A hinged cover keeps rain, sun and knocks off the display and keys on top of a robotic mower; 20,000 are made a year. All sizes count from the middle of its hinge axis. Fixed 3 mm pins stick out sideways from lugs, from 66 to 70 mm on each side; they are driven in last, from outside through the cover's holes. The lugs belong to the hatch ahead, which shares the cover's curved top. Its upper rear edge, about 11 mm ahead of the axis and 9 mm above it in the middle, stops the cover at 104 degrees. The deck lies 17 mm below the axis, in a recess about 145 mm wide there and 141 mm wide at its rear end, 80 mm behind. From that end a channel for the finger, 40 mm wide, rises from the deck to the shell's surface in some 30 mm. The keys and display end 74 mm behind. A 6 x 3 mm magnet in the deck, 56 mm to the left and 67 mm behind, has its top face 13 mm below the axis and should hold the cover shut with about 5 N. The cover must open past 90 degrees by one finger from the rear, and its top should run flush into the shell, which is level with the axis there.

An open cover is easily knocked, and its hinge hangs on two thin side walls, so it is moulded in tough polycarbonate, 2.5 mm thick.

It is a shallow lid, 140 mm wide at the hinge and 138 mm at the rear, which leaves a gap all round in the recess. The side walls carry 3.3 mm holes for the pins. There is no front wall, and the lower front corners of the sides are cut away on a slant, so the front can turn down clear of the deck as the cover opens to 104 degrees.

A boss under the roof holds the second magnet, 0.6 mm above the one in the deck, so the magnets never take the closing knock. A notch in the rear wall, 12 mm high, lets a finger under. There the pull is 5 x 67 / 78 = 4.3 N.

The top edges at the sides and rear are rounded to 1.5 mm; the front one is left square.

The model, in CadQuery:

```python
"""Display cover. The middle of its hinge axis lies at (0, -36, 250); +x points to the left, +y to the rear and +z up."""

import math
import cadquery as cq

THIN = 2.5
SHUT_OFF = 4  # degrees: of an edge where the halves of a mould close on each other
INNER_BLEND = 1.2
MAGNET, GLUE = (6, 3), 0.15  # a magnet, and the play for its glue
TOP_BLEND = 1.5
DECK_HIGH = 233
FINGER_HALF, FINGER_H = 20, 12  # the channel behind the display cover and the notch in it
TOP_LINE = [(-222, 230), (-160, 242), (-90, 254), (-36, 257.5), (50, 247.5)]  # of hatch and cover
TOP_CROWN = 1.5
HINGE_Y = -36
HINGE_Z = 250
HINGE_PIN = 3
COVER_HALF = [(70, -40), (69, 42)]
COVER_CORNER = 7
CATCH_AT, CATCH_Z, CATCH_GAP = (56, 31), 237, 0.6  # two magnets hold the cover shut with 5 N


def lean(height, angle):
    return abs(height) * math.tan(math.radians(angle))


def under(curve, x, floor):
    """The outline at x of all that lies under a (y, z) curve."""
    return (
        cq.Workplane("YZ", origin=(x, 0, 0))
        .spline(curve, parameters=list(range(len(curve))))
        .lineTo(curve[-1][0], floor)
        .lineTo(curve[0][0], floor)
        .close()
        .val()
    )


def top_form(wall):
    """All that lies under the common top of hatch and display cover."""
    sections = [
        under([(y, z - wall + TOP_CROWN * rise) for y, z in TOP_LINE], x, 200)
        for x, rise in ((-90, -1), (0, 1), (90, -1))
    ]
    return cq.Workplane(obj=cq.Solid.makeLoft(sections))


def cover_form(wall):
    (front_x, front_y), (rear_x, rear_y) = COVER_HALF
    front_y -= 10  # the swing room trims the front
    z0 = DECK_HIGH - wall
    return (
        cq.Workplane("XY", origin=(0, 0, z0))
        .polyline([(front_x, front_y), (rear_x, rear_y), (-rear_x, rear_y), (-front_x, front_y)])
        .close()
        .offset2D(-COVER_CORNER)
        .offset2D(COVER_CORNER - wall)
        .extrude(265 - z0, taper=1)
        .intersect(top_form(wall))
    )


# In the cover's rear wall
finger_notch = (
    cq.Workplane("XZ", origin=(0, 36, 0))
    .polyline([
        (-FINGER_HALF, DECK_HIGH - 7),
        (FINGER_HALF, DECK_HIGH - 7),
        (15, DECK_HIGH + FINGER_H),
        (-15, DECK_HIGH + FINGER_H),
    ])
    .close()
    .extrude(-60)
)

# Ahead of the display cover and under its front
front, knee = COVER_HALF[0][1] - 0.3, HINGE_Z - 6
swing_room = (
    cq.Workplane("YZ")
    .polyline([
        (front - 20, DECK_HIGH - 5),
        (front + 22, DECK_HIGH - 5),
        (front, knee),
        (front + lean(270 - knee, SHUT_OFF), 270),
        (front - 20, 270),
    ])
    .close()
    .extrude(260, both=True)
)

hinge_holes = (
    cq.Workplane("YZ", origin=(-80, HINGE_Y, HINGE_Z))
    .circle((HINGE_PIN + 0.3) / 2)
    .extrude(160)
)

catch_z0 = CATCH_Z + CATCH_GAP
catch_boss = (
    cq.Workplane("XY", origin=(*CATCH_AT, catch_z0))
    .circle((MAGNET[0] + 3.6) / 2)
    .extrude(256 - catch_z0, taper=-0.75)
    .intersect(top_form(1))
)

# A magnet is glued in at the bottom; behind its shoulder the boss is cored out
r, shoulder, core_top = (MAGNET[0] + GLUE) / 2, catch_z0 + MAGNET[1], CATCH_Z + 12
magnet_pocket = (
    cq.Workplane("XZ", origin=(*CATCH_AT, 0))
    .polyline([
        (0, catch_z0),
        (r, catch_z0),
        (r, shoulder),
        (r - 0.5, shoulder),
        (r - 0.5 - lean(core_top + CATCH_GAP - CATCH_GAP - shoulder, 0.6), core_top),
        (0, core_top),
    ])
    .close()
    .revolve(360, (0, 0, 0), (0, 1, 0))
)

room = cover_form(THIN).faces(">Z").edges().fillet(INNER_BLEND)

cover = (
    cover_form(0)
    .faces(">Z").edges().fillet(TOP_BLEND)
    .cut(room)
    .cut(swing_room)
    .cut(hinge_holes)
    .cut(finger_notch)
    .union(catch_boss)
    .cut(magnet_pocket)
)

result = cover
```
